On each side of a pool robot, one frame carries the track drive. Datum: x along the robot from its middle, y above floor, z outward from the centre plane.

- Body posts end at z = 158.6, for 3.5 mm screws at (±118, 45), (±42, 70), (±112, 108).
- A 31 mm motor boss reaches z = 168 at (0, 121); its 12 mm shaft passes through.
- Drive pulley: bore 22.2 mm, running between z = 170.8 and 180.5 on the shaft's axis; 90 N from the track, 170 N at the motor's peak torque.
- Track: 18.5 mm wide from z = 165; outer radius 40.6 over the pulley. Its lower run's teeth reach y = 20.4. It must not jump teeth or be pushed up by humps.
- Idlers: bore 10.3 mm, at (±72.5, 107), from z = 164.5. An outer plate is screwed on there at z = 196.5, by 3.5 mm screws.
- Side cover: 3.5 mm screws at (±146, 60), seats z = 192; 100 N across each.
- Sand and pool water; 40,000 a year.

Pulley, idlers and cover must all hold their places relative to the motor shaft, so one moulding carries them. Glass-filled polypropylene is stiff and does not swell in water.

From the 3 mm plate a hollow journal rises. Its wide foot nests on the motor boss, and its 22 mm end carries the pulley at 90 N / (22 x 9.7 mm) = 0.4 MPa, or 0.8 MPa at the motor's peak torque, so the shaft is not bent. A curved shoe spans 50° to each side over the pulley and leaves the track about 1 mm, too little for a tooth to jump. A ribbed skid stands about 1.3 mm above the teeth of the lower run and backs it on humps.

The idlers turn on 10 mm posts. At the cover's posts, 100 N at 30 mm above the plate makes 3 N m, so each has gussets spreading up to 28 mm at the foot. Roots are rounded by 0.7 mm, but the seats stay square. All of it stands in one direction, for a two-plate tool.

The part in build123d (millimetres):

```python
"""Side frame. ."""

import math
from build123d import *

WALL = 2.5
DRAFT = 1
FINE_DRAFT = 0.6  # ribs, bosses and deep walls
ROOT_R = 0.7
PILOT = {2.9: 2.3, 3.5: 2.8, 4.2: 3.3}  # holes for thread-forming screws
CLEAR = {2.9: 3.2, 3.5: 3.9, 4.2: 4.6, 3: 3.4, 4: 4.5}
BOSS = {2.9: 6.5, 3.5: 7.5, 4.2: 9}
DRIVE_Z = 121
IDLER_X = 72.5
IDLER_Z = 107
SEAL_BOSS_D = 31
FRAME_Y, FRAME_T = 158.6, 3
FRAME_OUTLINE = [(0, 175, 36), (170, 97, 4), (170, 20.5, 6)]
FRAME_SCREWS = [(s * x, z) for s in (-1, 1) for x, z in ((118, 45), (42, 70), (112, 108))]
SKID = [(128, 48), (108, 23, 6)]
JOURNAL_D, JOURNAL_Y, SHOE_ANGLE, SHOE_PLAY = 22, (170.8, 180.5), 50, 0.8  # the drive pulley's own bearing, and the shoe over it
COVER_RIM_Y = 188.5
COVER_SCREW, COVER_SEAT_Y = (146, 60), 192
PLATE_SEAT_Y = 196.5
PLATE_SCREWS = [(-IDLER_X, IDLER_Z), (IDLER_X, IDLER_Z), (0, 88)]
POST_D = 10
TRACK_Y, TRACK_W = 165, 18.5
PITCH_R = 35.7
TRACK_BACK = 1.5
RIB_H = 3.4
WHEEL_Y = 164.5
XZ = Plane.XZ
ADD = Mode.ADD
CUT = Mode.SUBTRACT
ORIGIN = [(0, 0)]


def tan(degrees):
    return math.tan(math.radians(degrees))


def polar(radius, degrees):
    return radius * math.cos(math.radians(degrees)), radius * math.sin(math.radians(degrees))


def about_y(corners):
    """An outline from its half at +x."""
    return [*corners, *[(-x, y, *r) for x, y, *r in reversed(corners) if x]]


def oblong(width, height, radius=0, at=(0, 0), angle=0):
    """Corners of a rectangle; a radius of half its height makes it a slot."""
    points = [Vector(sx * width / 2, sy * height / 2).rotate(Axis.Z, angle) for sx, sy in ((1, 1), (-1, 1), (-1, -1), (1, -1))]
    return [(at[0] + p.X, at[1] + p.Y, radius) for p in points]


def strip(path, width):
    """Corners of a band of even width along a path of (x, y, radius)."""
    points = [Vector(p[0], p[1]) for p in path]
    ways = [(b - a).normalized() for a, b in zip(points, points[1:])]
    sides = {1: [], -1: []}
    for corner, point, a, b in zip(path, points, [ways[0], *ways], [*ways, ways[-1]]):
        across = Vector(-a.Y - b.Y, a.X + b.X) * (width / 2 / (1 + a.dot(b)))
        for s, side in sides.items():
            radius = corner[2] - s * math.copysign(width / 2, a.cross(b).Z) if len(corner) > 2 else 0
            side.append((point.X + s * across.X, point.Y + s * across.Y, radius))
    return sides[1] + sides[-1][::-1]


def outline(corners, level=0, inset=0, plane=Plane.XY):
    """A sketch through corners (x, y, radius) at a level over the plane, moved in all round by inset."""
    points = [Vector(c[0], c[1]) for c in corners]
    hand = math.copysign(1, sum(a.cross(b).Z for a, b in zip(points, points[1:] + points[:1])))
    turns = []
    for k, corner in enumerate(corners):
        a, b = (points[k] - points[k - 1]).normalized(), (points[(k + 1) % len(points)] - points[k]).normalized()
        point = points[k] + Vector(-a.Y - b.Y, a.X + b.X) * (hand * inset / (1 + a.dot(b)))
        bend = math.atan2(a.cross(b).Z, a.dot(b))
        radius = max(corner[2] - inset * hand * math.copysign(1, bend), 0.2) if len(corner) > 2 and corner[2] else 0
        reach = radius * math.tan(abs(bend) / 2)
        turns.append((point - a * reach, point + (b - a).normalized() * (radius / math.cos(bend / 2) - radius), point + b * reach))
    edges = []
    for (start, middle, end), following in zip(turns, turns[1:] + turns[:1]):
        if (end - start).length > 1e-6:
            edges.append(Edge.make_three_point_arc(start, middle, end))
        if (following[0] - end).length > 1e-6:
            edges.append(Edge.make_line(end, following[0]))
    return Face(Wire(edges)).moved(plane.offset(level).location)


def prism(corners, start, end, draft=0, inset=0, plane=Plane.XY, mode=ADD):
    """Extrudes an outline from one level to another, narrowing by the draft."""
    sketch = outline(corners, start, inset, plane)
    if draft:
        loft([sketch, outline(corners, end, inset + abs(end - start) * tan(draft), plane)], ruled=True, mode=mode)
    else:
        extrude(sketch, abs(end - start), plane.z_dir * math.copysign(1, end - start), mode=mode)


def pegs(d, start, end, at=ORIGIN, draft=FINE_DRAFT, plane=Plane.XY, mode=ADD):
    """Round bosses or holes, d across at the first level and narrowing by the draft toward the second."""
    height = abs(end - start)
    with Locations(*[plane.location * Pos(x, y, (start + end) / 2) * Rot(180 * (end < start), 0, 0) for x, y in at]):
        if draft:
            Cone(d / 2, d / 2 - height * tan(draft), height, mode=mode)
        else:
            Cylinder(d / 2, height, mode=mode)


def holes(d, start, end, at=ORIGIN, draft=0, plane=Plane.XY):
    pegs(d, start, end, at, draft, plane, CUT)


def turned(profile, mode=ADD):
    """Revolves a profile of (radius, height) about z."""
    revolve(outline(profile, plane=XZ), Axis.Z, mode=mode)


def notches(part, *levels, but=()):
    """The edges at which two faces meet in a sharp inside corner: all, or those that lie flat at the levels, but for those at other levels."""
    def flat(edge, heights):
        return any(all(abs((edge @ t).Z - z) < 0.01 for t in (0, 0.5, 1)) for z in heights)

    sides = {}
    for face in part.faces():
        for edge in face.edges():
            if (flat(edge, levels) or not levels) and not flat(edge, but):
                sides.setdefault(edge, []).append(face.normal_at(edge @ 0.5))
    return ShapeList(edge for edge, normals in sides.items() if normals[0].cross(normals[-1]).dot(edge % 0.5) < -0.6)


face, idlers = FRAME_Y + FRAME_T, PLATE_SCREWS[:2]
cover_screws = [(s * COVER_SCREW[0], COVER_SCREW[1]) for s in (1, -1)]
skid_y, (roof, tip), nest, r = TRACK_Y + TRACK_W, JOURNAL_Y, SEAL_BOSS_D / 2 + 0.25, JOURNAL_D / 2
shoe_r = PITCH_R + TRACK_BACK + RIB_H + SHOE_PLAY + 1.4
shoe_x, shoe_z = polar(shoe_r / math.cos(math.radians(4)), 86 - SHOE_ANGLE)
with BuildPart() as journal:  # it nests on the motor boss and takes the track's pull
    turned([(nest, FRAME_Y), (nest + 2.8, FRAME_Y), (nest + 2.6, roof, 1.5), (r, roof), (r - 0.09, tip - 0.5), (r - 0.6, tip), (r - 2.6, tip), (r - 2.5, roof - WALL), (nest - 0.1, roof - WALL)])
with BuildPart() as frame:
    prism(about_y(FRAME_OUTLINE), FRAME_Y, face, DRAFT)
    holes(2 * nest + 2, FRAME_Y, face, [(0, DRIVE_Z)])
    add(journal.part.moved(Pos(0, DRIVE_Z)))
    # the shoe leaves the track no room to jump a tooth
    prism(strip(about_y([(shoe_x, DRIVE_Z + shoe_z), (0, DRIVE_Z + shoe_r / math.cos(math.radians(SHOE_ANGLE)), shoe_r)]), 2.8), face - 1, skid_y, FINE_DRAFT)
    # a ribbed skid backs the track's lower run
    prism(strip(about_y(SKID), 2.8), face - 1, skid_y, FINE_DRAFT)
    prism(oblong(2 * SKID[0][0] - 2, 2.6, 0, (0, 56)), face - 1, face + 2.5)
    for x in (-75, -22, 22, 75):
        prism(strip([(x, SKID[1][1]), (x * 0.8, 56)], 2.4), face - 1, skid_y - 2, FINE_DRAFT)
    # posts for the idlers and the cover
    pegs(POST_D + 6, face - 1, WHEEL_Y - 0.3, idlers, 3)
    pegs(POST_D, face, PLATE_SEAT_Y, idlers, 0.5)
    pegs(BOSS[3.5] + 1, face - 1, COVER_SEAT_Y, cover_screws)
    for at in cover_screws:  # gussets: these posts carry the side cover's load
        for length, angle in ((28, 90), (22, 0)):
            loft([outline(oblong(length, 2.6, 0, at, angle), face - 1), outline(oblong(7, 2, 0, at, angle), COVER_RIM_Y - 1)], ruled=True)
    fillet(notches(frame.part, but=[roof, roof - WALL, WHEEL_Y - 0.3]), ROOT_R)  # the seats of motor boss, pulley and idlers stay square
    holes(CLEAR[3.5], FRAME_Y, face, FRAME_SCREWS)
    holes(PILOT[3.5], PLATE_SEAT_Y, PLATE_SEAT_Y - 14, idlers, FINE_DRAFT)
    holes(5, FRAME_Y, PLATE_SEAT_Y - 16.5, idlers, DRAFT)
    holes(PILOT[3.5], COVER_SEAT_Y, COVER_SEAT_Y - 14, cover_screws, FINE_DRAFT)
    holes(4, FRAME_Y, COVER_SEAT_Y - 16.5, cover_screws, DRAFT)

result = frame.part
```
